A robot's joint bracket is driven on one side of its servo and needs a bearing on the other. This is that bearing: 12 in each robot, 7,200 a year.

Take the servo case's bottom face as zero, measured outward on the joint's axis. The case has a recess there, 5 mm across and 1 mm deep, with a 1.6 mm hole 7.5 mm deep in its middle for a 2 mm thread-forming screw. The bracket's aluminium cheek lies from 3.1 to 4.6 mm and has a 10.3 mm hole. It is already in place when the bearing is fitted, from outside. It swings through up to 180 degrees, and must neither bind nor slip off.

In the worst case the robot stands on the edge of one heel, which puts 25 N on this one bearing. It runs dry, in classrooms, and pupils fit it.

Slow swinging under 25 N is light duty: the pressure is 25 / (10 x 1.52) = 1.6 MPa. Acetal runs dry on aluminium at that load, and 7,200 a year justify a mould.

The bush goes in through the cheek's hole. Its journal is 10 mm across, with about 0.25 mm of play where the cheek runs. A flange of 12.5 mm keeps the cheek on; it sits 5.0 mm from the case, so 0.4 mm of end play remains and tightening the screw can't clamp the joint. The mould parts under the flange, which leaves no seam on the journal.

A spigot of 4.9 mm enters the case's recess and centres the bush, so the screw only has to hold it down. The screw's head sits at the bottom of a well, on a floor 1.5 mm above the case. The well also keeps the wall near 1.6 mm.

The model, in FreeCAD:

```python
"""Idler bush. Sits on the case's bottom face (z = 0), piloted by its spigot; the bracket's cheek turns on it."""

import math

import FreeCAD as App
import Part
from FreeCAD import Vector

T = 1.52
CLEAR = 2.2
IDLER_GAP = 3.1
SPIGOT_D, SPIGOT_H = 5, 1
BUSH_D = 10
BUSH_FLANGE_D = 12.5
BUSH_FLANGE_T = 1
BUSH_FLOOR = 1.5
END_PLAY = 0.4
IDLER_BUSH = IDLER_GAP + T + END_PLAY  # from the case to the flange


def outline(*corners):
    """Gives a polygon in the XZ plane as a face; a corner (x, z, r) is rounded."""
    points = [Vector(c[0], 0, c[1]) for c in corners]
    edges = []
    first = last = None
    for i, (point, corner) in enumerate(zip(points, corners)):
        start = stop = point
        arc = None
        if len(corner) > 2:
            r = corner[2]
            back = (points[i - 1] - point).normalize()
            ahead = (points[(i + 1) % len(points)] - point).normalize()
            half = back.getAngle(ahead) / 2
            start = point + back * (r / math.tan(half))
            stop = point + ahead * (r / math.tan(half))
            middle = point + (back + ahead).normalize() * (r / math.sin(half) - r)
            arc = Part.Arc(start, middle, stop).toShape()
        if last is None:
            first = start
        else:
            edges.append(Part.LineSegment(last, start).toShape())
        if arc:
            edges.append(arc)
        last = stop
    edges.append(Part.LineSegment(last, first).toShape())
    return Part.Face(Part.Wire(edges))


length = IDLER_BUSH
end, well = length + BUSH_FLANGE_T, BUSH_D / 2 - 1.6
profile = outline((CLEAR / 2, 0.1 - SPIGOT_H), (SPIGOT_D / 2 - 0.25, 0.1 - SPIGOT_H), (SPIGOT_D / 2 - 0.05, -0.6), (SPIGOT_D / 2 - 0.05, 0),
                  (BUSH_D / 2 - 0.4, 0), (BUSH_D / 2 - 0.04, 0.36), (BUSH_D / 2 + 0.04, length), (BUSH_FLANGE_D / 2, length), (BUSH_FLANGE_D / 2 - 0.05, end, 0.4),
                  (well, end), (well - 0.1, BUSH_FLOOR, 0.6), (CLEAR / 2, BUSH_FLOOR))

result = profile.revolve(Vector(0, 0, 0), Vector(0, 0, 1), 360)
Part.show(result)
```
